- The job: a shoe that ends a small figure's dangling leg, and whose weight makes the leg fall back after a flick.
- Datum: the ankle axis, along x, with the leg hanging.
- Shin: offers a fixed bar, 3.4 mm thick and 8.4 long between two cheeks, closed at both ends. The cheeks end 3.3 mm below the axis, and the notch between them ends in a round 5.4 mm above it.
- Shelf: the shin's flat back hangs 4 mm behind the axis, close to the shelf's front; the heel may not stand out behind it.
- Other foot: its axis is 24.4 mm to the side. The two may not rub when both legs hang straight.
- Motion: free swing, at least 35° one way and 85° the other, with some sideways play.
- Load: a 30 N pull straight down.
- Dry rooms; 800 a year.

A closed bar and no wish for loose pins lead to a foot printed in place round the bar, in PLA. It lies on the shoe's sole, so the layers run from the eye to the toe and a downward pull stays within them, save in the crown of the eye.

The eye is 5 mm wide in the 8.4 mm fork. Its bore, 4.4 × 4.8 mm, leaves at least 0.5 mm round the bar and flares to 5.4 mm at the faces for side play. The thinner limb beside the bore is 1.8 × 5 mm. With half the pull it sees 15 / 9 = 1.7 MPa of plain tension. The crown over the bar bends and works harder: it is 1.7 mm thick in the middle and 1.2 mm at the faces, about 1.45 mm in the mean. It also bends across the layers, where PLA bears only about 25 MPa, half of what it bears along them. Taken as a ring of 3.5 mm mean radius, pulled at two opposite points, it sees 0.32 × 30 × 3.5 = 34 N·mm on 5 × 1.45² / 6 = 1.75 mm³, or 19 MPa. It holds, but with little to spare, so a first print should be pulled with 30 N.

A 13.6 mm collar begins 5.4 mm below the axis, 2.1 mm clear of the shin's cheeks. The shoe is lofted through five ellipses and hangs toe down, like a limp foot. At 20.6 mm wide it leaves 3.8 mm to the other shoe. Its sole is flat and flush with the shin's back, which also gives the print its footing. A shoe that points forward, 22.6 mm from heel to toe, misses the brief: its weight lies about 5 mm before the axis and 13 mm below it, so a free foot hangs some 20° toe down and its heel stands out nearly 7 mm behind the shin's back. So the shoe is only 5.2 mm thick and widest near the sole, and the collar is only 4 mm long. That puts the foot's weight about 0.5 mm behind the axis and 10.2 mm below it. A free foot then hangs 2 to 3° toe forward, and its heel stays within the shin's back. Friction on the bar has a lever of about 0.3 × 1.7 = 0.5 mm: at worst it holds the foot in line with the shin, and it is small beside the 10.2 mm, so the foot still falls back after a flick. The foot is printed solid, for its balance and its weight, about 1.7 cm³ × 1.24 g/cm³ = 2.1 g.

The part in CadQuery (millimetres):

```python
"""Foot. It is drawn lying on its back, as printed: x is the ankle's axis, z points forward, and the hanging leg's down, where the toe points, is -y."""

import cadquery as cq

FIT = 0.2  # by which the eye's top stands above the collar's
LEG_R, LEG_AXIS, LEG_BACK = 6.8, -0.4, 4
LEG_TOP = LEG_R + LEG_AXIS
BAR_D = 3.4
LINK_GAP = 0.5  # a side, between pieces that are printed in place to move
EYE_W, EYE_NOSE, EYE_EDGE = 5, 3.9, 0.5
EYE_CHIN, EYE_HEEL, EYE_BROW = (3.4, -2), (1.6, -LEG_BACK), (2.2, 3.6)
EYE_BORE, EYE_CORNER = BAR_D + 2 * LINK_GAP, 2.1
EYE_WAIST, EYE_FLARE = 0.8, 0.5  # the bore flares up and down the leg to both faces, which lets the leg swing sideways; its floor stays full
EYE_RISE = 0.4  # the bore is this much taller than wide, which gives the bridged bar and the roof room to sag
COLLAR_AT, COLLAR_L, COLLAR_ROUND, FOOT_CREST = 5.4, 4, 2.8, 4.5
# Sections of the shoe from its sole forward: height over the sole, half width, heel and toe from the ankle.
# A low shoe and a short collar keep the foot's weight just behind the ankle's axis, so the heel doesn't swing out to the shelf
SHOE = [(0, 10, 6.4, 21), (1.6, 10.3, 6.2, 21.2), (3.2, 9.8, 6.4, 20.6), (4.4, 8.6, 6.9, 19.2), (5.2, 6.8, 7.6, 17.2)]


def barrel(start, end, radius):
    """The round body of a leg link, flat at the back, with a radius at its start."""
    return (
        cq.Workplane("XY", origin=(0, 0, LEG_AXIS))
        .moveTo(0, -start)
        .lineTo(LEG_R - radius, -start)
        .tangentArcPoint((LEG_R, -start - radius), relative=False)
        .lineTo(LEG_R, -end)
        .lineTo(0, -end)
        .close()
        .revolve(360, (0, 0, 0), (0, 1, 0))
        .copyWorkplane(cq.Workplane("XY", origin=(0, 0, -LEG_BACK)))
        .split(keepTop=True)
    )


def eye(root, crest, top):
    """The loop that hangs on the bar of the link before; its top is level from crest to root."""
    loop = (
        cq.Workplane("YZ")
        .moveTo(-crest, top)
        .lineTo(-root, top)
        .lineTo(-root, -LEG_BACK)
        .lineTo(*EYE_HEEL)
        .lineTo(*EYE_CHIN)
        .spline([(EYE_NOSE, 0), EYE_BROW, (-crest, top)], tangents=[(1, 1.5), (-1, 0)], includeCurrent=True)
        .close()
        .extrude(EYE_W / 2, both=True)
        .faces("|X")
        .edges()
        .filter(lambda e: e.Center().z > -1 and e.Center().y > -root + 0.1)
        .fillet(EYE_EDGE)
    )
    sections = [
        cq.Sketch()
        .rect(EYE_BORE + 2 * flare, EYE_BORE + EYE_RISE)
        .vertices()
        .fillet(EYE_CORNER)
        .reset()
        .moved(cq.Location(cq.Vector(0, EYE_RISE / 2, x)))
        for x, flare in ((-EYE_W / 2, EYE_FLARE), (-EYE_WAIST / 2, 0), (EYE_WAIST / 2, 0), (EYE_W / 2, EYE_FLARE))
    ]
    bore = cq.Workplane("YZ").placeSketch(*sections).loft(ruled=True)
    return loop.cut(bore)


sections = [
    cq.Workplane("XY", origin=(0, -(heel + toe) / 2, height - LEG_BACK)).ellipse(half, (toe - heel) / 2).val()
    for height, half, heel, toe in SHOE
]
foot = (
    cq.Workplane(obj=cq.Solid.makeLoft(sections))
    .union(barrel(COLLAR_AT, COLLAR_AT + COLLAR_L, COLLAR_ROUND))
    .union(eye(COLLAR_AT + COLLAR_L - 1, FOOT_CREST, LEG_TOP + FIT))
)

result = foot
```
